- Holds a terminal block on a cabinet's side wall, where installers connect their wires.
- Datum: the wall face, and the midpoint between its two M6 threads. These are 224 mm apart on one line.
- The block is 190 × 36 mm and lies along that line. A 1 mm marker strip goes under it.
- Two M5 screws hold the block, 174.9 mm apart on its centreline. They reach 13.5 mm past the underside of the strip and take nuts, which need a spanner.
- Loads: the block's weight and the pull of stiff leads.
- It must be earthed through the wall.
- Ventilated air at 40 °C, some dust. 400 a year.

The screws and nuts behind the block need room, so the block has to stand off the wall. A hat shape does that in one piece: 2 mm galvanised steel, laser-cut, with four bends. Bare metal feet earth it through their screws.

The top is 200 × 44 mm, a little larger than the block all round. It stands 38 mm off the wall. The screws pass 11.5 mm below the sheet, which leaves 24.5 mm for a spanner.

Each foot reaches 25 mm beyond the top and has a 6.6 mm hole, 112 mm from the middle. That puts the hole's edge 6.7 mm from the bend, so bending doesn't distort it and the M6 head sits flat. The block's holes are 5.5 mm. The feet's outer corners are rounded to 5 mm. The feet are bent first, then the legs.

The model, in build123d:

```python
"""Bracket."""

from build123d import *

SHEET, BEND_R, CORNER_R = 2, 2, 5
M5_HOLE = 5.5
M6_HOLE = 6.6
HAT_W = 44
HAT_L = 200
HAT_H = 38
HAT_FOOT = 25
FOOT_HOLE_Y = HAT_L / 2 + 12
POLES = ["TG", "NEUT", "TEST", "N10", "N8", "N6", "N5", "N4", "N3", "N2"]
POLE_PITCH = 15.9
BLOCK_HOLES = [(0, side * (len(POLES) + 1) * POLE_PITCH / 2) for side in (-1, 1)]

leg, top = (HAT_L - SHEET) / 2, HAT_H - SHEET / 2
with BuildPart() as bracket:
    with BuildSketch(Plane.YZ):
        with BuildLine():
            FilletPolyline((-HAT_L, SHEET / 2), (-leg, SHEET / 2), (-leg, top), (leg, top), (leg, SHEET / 2),
                           (HAT_L, SHEET / 2), radius=BEND_R + SHEET / 2)
        trace(line_width=SHEET)
    extrude(amount=HAT_W, both=True)
    with BuildSketch():
        RectangleRounded(HAT_W, HAT_L + 2 * HAT_FOOT, CORNER_R)
        with GridLocations(0, 2 * FOOT_HOLE_Y, 1, 2):
            Circle(M6_HOLE / 2, mode=Mode.SUBTRACT)
        with Locations(BLOCK_HOLES):
            Circle(M5_HOLE / 2, mode=Mode.SUBTRACT)
    extrude(amount=HAT_H, mode=Mode.INTERSECT)

result = bracket.part
```
